- Job: the driven link between shoulder and elbow of a desktop robot arm. A servo horn turns it.
- Datum: the servo's axis, with x along the link.
- Horn: hub 6.9 mm across, passing through the link; a single arm lies flat on the link and takes one 2 mm screw at x 14.5. The horn's length varies a little from batch to batch.
- Along the axis there are 3.6 mm between the servo's fixed tower and the horn's arm.
- Elbow: an M3 screw at x 80, on which the link turns, with 7 mm washers.
- Load: 0.09 N m held for long, 0.215 N m when the servo stalls.
- Dry indoor use. 2,000 a year; tooling isn't affordable.

A 3 mm plate leaves 0.6 mm to the servo's tower, so I cut the link by laser from 3 mm acrylic sheet, with no tooling.

The horn has to be centred and driven by separate features. A 7.1 mm hole fits the hub and centres the link. The screw sits in a 2.2 mm slot whose centre line runs from x 10 to 15.5. The slot is close across the link, where it drives, and free along it, so a horn that is slightly short or long still fits. With its centre line stopped at x 14.5, the slot would end 0.1 mm beyond the screw, and with the hub's play it would take a horn only 0.2 mm longer. Running on to x 15.5 gives 1 mm more, so it takes one up to 1.2 mm longer.

At stall the elbow end pushes back with 0.215 / 0.08 = 2.7 N. Bending is greatest at the screw: 2.7 × 65.5 = 176 N mm. The shank is 10 mm wide, less the slot, which gives 3.6 MPa, far below what acrylic bears.

Round the hub the end grows to a 5.75 mm radius, which leaves a 2.2 mm ring, and blends into the shank with 14 mm radii. The elbow hole is 3.2 mm in an end of 5 mm radius, wide enough for the washer.

CAD program (CadQuery, mm):

```python
"""Upper arm."""

import math

import cadquery as cq

SHEET = 3
M3_HOLE = 3.2
HUB_HOLE = 7.1
HORN_SCREW = 14.5
HORN_SLOT_FROM, HORN_SLOT_W = 10, 2.2  # the narrowest slot that the laser cuts
HORN_SLOT_TO = HORN_SCREW + 1  # lets in the screw of a horn that is slightly long
ARM = 80
HUB_R = 5.75
BLEND_R = 14
UPPER_W = 10

# The blend touches the shank at blend_x and the hub's eye at (neck_x, neck_y)
half = UPPER_W / 2
blend_x = math.sqrt((HUB_R + BLEND_R) ** 2 - (half + BLEND_R) ** 2)
neck_x = blend_x * HUB_R / (HUB_R + BLEND_R)
neck_y = (half + BLEND_R) * HUB_R / (HUB_R + BLEND_R)

# A bar along x with round eyes, blended into its shank
outline = (
    cq.Workplane("XY")
    .moveTo(ARM, half)
    .lineTo(blend_x, half)
    .tangentArcPoint((neck_x, neck_y), relative=False)
    .threePointArc((-HUB_R, 0), (neck_x, -neck_y))
    .tangentArcPoint((blend_x, -half), relative=False)
    .lineTo(ARM, -half)
    .threePointArc((ARM + half, 0), (ARM, half))
    .close()
)

# The hole for a horn's hub, and the slot for the screw into its arm
result = (
    outline.extrude(SHEET)
    .faces(">Z")
    .workplane(origin=(0, 0, 0))
    .hole(HUB_HOLE)
    .faces(">Z")
    .workplane(origin=(0, 0, 0))
    .center((HORN_SLOT_FROM + HORN_SLOT_TO) / 2, 0)
    .slot2D(HORN_SLOT_TO - HORN_SLOT_FROM + HORN_SLOT_W, HORN_SLOT_W)
    .cutThruAll()
    .faces(">Z")
    .workplane(origin=(ARM, 0, 0))
    .hole(M3_HOLE)
)
```
